The whole saw and grapple tilts on one pin, and that's the part I'd like from you. Distances are along the pin, from its middle.

Two frame cheeks, 10 mm thick, hold it at 110 to 120 mm on each side, in 40 mm holes. Between them turns the tilt arm's tube, with 40 mm bronze bushes at 59 to 109 mm on each side. Up to 38 kN acts at each end during 90° of slow swing, and up to 80 kN when the cylinders press the frame against its stop at full tilt. Two 6 mm keeper plates are screwed to the outside of one cheek, one above and one below the pin, 32.4 mm apart; they must stop it from sliding and turning.

It has to go in from the keepers' side, because a welded flange crosses its line 186 mm outside the other cheek, and the bush on the keepers' side must be greased through it with an M6 nipple. We need 100 a year.

Bending governs. The load passes from the middle of a bush to the middle of a cheek, 31 mm away: 80 kN × 31 mm = 2.48 kN·m at the stop. On a 39.9 mm pin that is 398 MPa, which calls for quenched and tempered 42CrMo4. Shear is only 64 MPa. The pin is turned, induction hardened and ground, because it runs in bronze among grit, then zinc plated. It must be baked straight after plating, below its tempering temperature, or hydrogen from the bath can crack the hardened surface under load.

It is a plain bar 264 mm long with 1 mm chamfers, so it slides in from the keepers' side, plain end first. Instead of a head it has two slots near one end, 6.5 mm wide, cut to leave 32 mm across the flats. The keepers drop into them and stop both sliding and turning. The slots start only 0.2 mm inside the cheek's outer face, so the loaded section stays whole.

The grease way runs 45 mm in from the slotted end and comes out through a 4 mm hole at 87 mm, within the bush. The nipple sits in the end face, where it can be reached.

The model, in FreeCAD:

```python
"""Hinge pin."""

import math
import FreeCAD as App
import Part
from FreeCAD import Vector

PLAY = 0.1  # off a pin's diameter
M6 = {"d": 6, "core": 5}
NX = Vector(-1, 0, 0)
NZ = Vector(0, 0, -1)
DRILL_POINT = 140
CHEEK_T = 10
CHEEK_Y = 110
HINGE_D = 40
HINGE_PIN_L = 264
KEEPER_T = 6
KEEPER_FLAT = 16


def drill(at, along, d, depth, thread=None, thread_depth=0, point_angle=DRILL_POINT):
    point = d / 2 / math.tan(math.radians(point_angle / 2))
    tools = [
        Part.makeCylinder(d / 2, depth + 1, at - along, along),
        Part.makeCone(d / 2, 0, point, at + along * depth, along),
    ]
    if thread:
        tools.append(Part.makeCylinder(thread["d"] / 2, thread_depth + 1, at - along, along))
    return tools[0].multiFuse(tools[1:]).removeSplitter()


def greaseway(top, depth, d):
    """A nipple's seat in a pin's end, the way down its axis, and the outlet into the bush."""
    return [
        drill(Vector(0, 0, top), NZ, M6["core"], depth + 3, M6, 8),
        drill(Vector(d / 2, 0, top - depth), NX, 4, d / 2),
    ]


HINGE_GREASEWAY = greaseway(HINGE_PIN_L / 2, 45, HINGE_D)
KEEPER_SLOT = (CHEEK_Y + CHEEK_T - 0.2, CHEEK_Y + CHEEK_T + KEEPER_T + 0.3)

p = Part.makeCylinder((HINGE_D - PLAY) / 2, HINGE_PIN_L, Vector(0, 0, -HINGE_PIN_L / 2))
p = p.makeChamfer(1, [e for e in p.Edges if isinstance(e.Curve, Part.Circle)])
for hole in HINGE_GREASEWAY:
    p = p.cut(hole)
for y in (-KEEPER_FLAT - 10, KEEPER_FLAT):
    p = p.cut(Part.makeBox(HINGE_D, 10, KEEPER_SLOT[1] - KEEPER_SLOT[0], Vector(-HINGE_D / 2, y, KEEPER_SLOT[0])))

result = p.removeSplitter()
Part.show(result)
```
